A finger outside a small drone must reach a tiny switch inside its housing, and this part carries the press; 20,000 are needed a year. With zero at the tip of the switch's stem, which is 1.7 mm wide and centred 0.7 mm above the channel's floor, a channel 4.9 mm wide and 5.6 mm high leads outward to 10.4 mm, and the housing wall offers an inward stop face at 1.45 mm with 6.4 × 3.1 mm of room in front of it. The stem moves 0.2 mm, must not be pressed at rest, and the part may not fall out.

I make a plunger that is 4.5 mm wide and 5.2 mm high, with 0.2 mm of play all round in the channel. It is 13.25 mm long, so its rounded end stands 3.2 mm out of the channel for a fingertip.

A flange at the inner end, 6 mm wide and 2.5 mm high, is wider than the channel and keeps the button captive. It is 1.1 mm thick and rests on the stop face at 1.45 mm, which leaves 0.35 mm before it meets the stem. That gap keeps the switch free at rest. The whole travel is then 0.35 + 0.2 = 0.55 mm.

It is injection moulded in ABS. A solid block of this size would sink, so it is hollow from below with 1.1 mm walls. The open underside is also the parting plane, so the mould needs no slides.

The model, in CadQuery:

```python
"""Power button. A hollow plunger with a flange inside the housing; z = 0 is its open underside, 0.2 above the channel's floor.

y = 0 is the middle of the housing: the tip of the switch's stem lies at y = -9.9, and outward is -Y."""

import cadquery as cq

BRICK_DRAFT = 0.6
BOX_L = 24.2
BOX_WALL = 1.1
BOX_H = 5.6
INSIDE_R = BOX_WALL / 2  # in the channel's upper corners; the button's top edges are rounded to clear it
BUTTON_W, BUTTON_Y, BUTTON_WALL, BUTTON_FLANGE, BUTTON_PLAY = 4.5, -23.5, 1.1, 6, 0.2
BUTTON_GAP = 0.35
BUTTON_END = -BOX_L / 2 + BOX_WALL + BUTTON_WALL - BUTTON_GAP
BUTTON_L, BUTTON_H, FLANGE_H = BUTTON_END - BUTTON_Y, BOX_H - 2 * BUTTON_PLAY, 2.5


def button_pocket():
    outline = (
        cq.Sketch()
        .rect(BUTTON_W - 2 * BUTTON_WALL, BUTTON_L - 2 * BUTTON_WALL)
        .vertices()
        .fillet(0.4)
        .reset()
    )
    return (
        cq.Workplane("XY", origin=(0, BUTTON_Y + BUTTON_L / 2, 0))
        .placeSketch(outline)
        .extrude(BUTTON_H - BUTTON_WALL, taper=BRICK_DRAFT)
    )


pocket = button_pocket()
plan = cq.Sketch().rect(BUTTON_W, BUTTON_L).vertices("<Y").fillet(1).reset()
flange = cq.Workplane("XY", origin=(0, BUTTON_END - BUTTON_WALL / 2, 0)).box(
    BUTTON_FLANGE, BUTTON_WALL, FLANGE_H, centered=(True, True, False)
)
button = (
    cq.Workplane("XY", origin=(0, BUTTON_Y + BUTTON_L / 2, 0))
    .placeSketch(plan)
    .extrude(BUTTON_H, taper=BRICK_DRAFT)
    .faces(">Z")
    .edges()
    .fillet(INSIDE_R - BUTTON_PLAY)
    .union(flange)
    .cut(pocket)
)

result = button
```
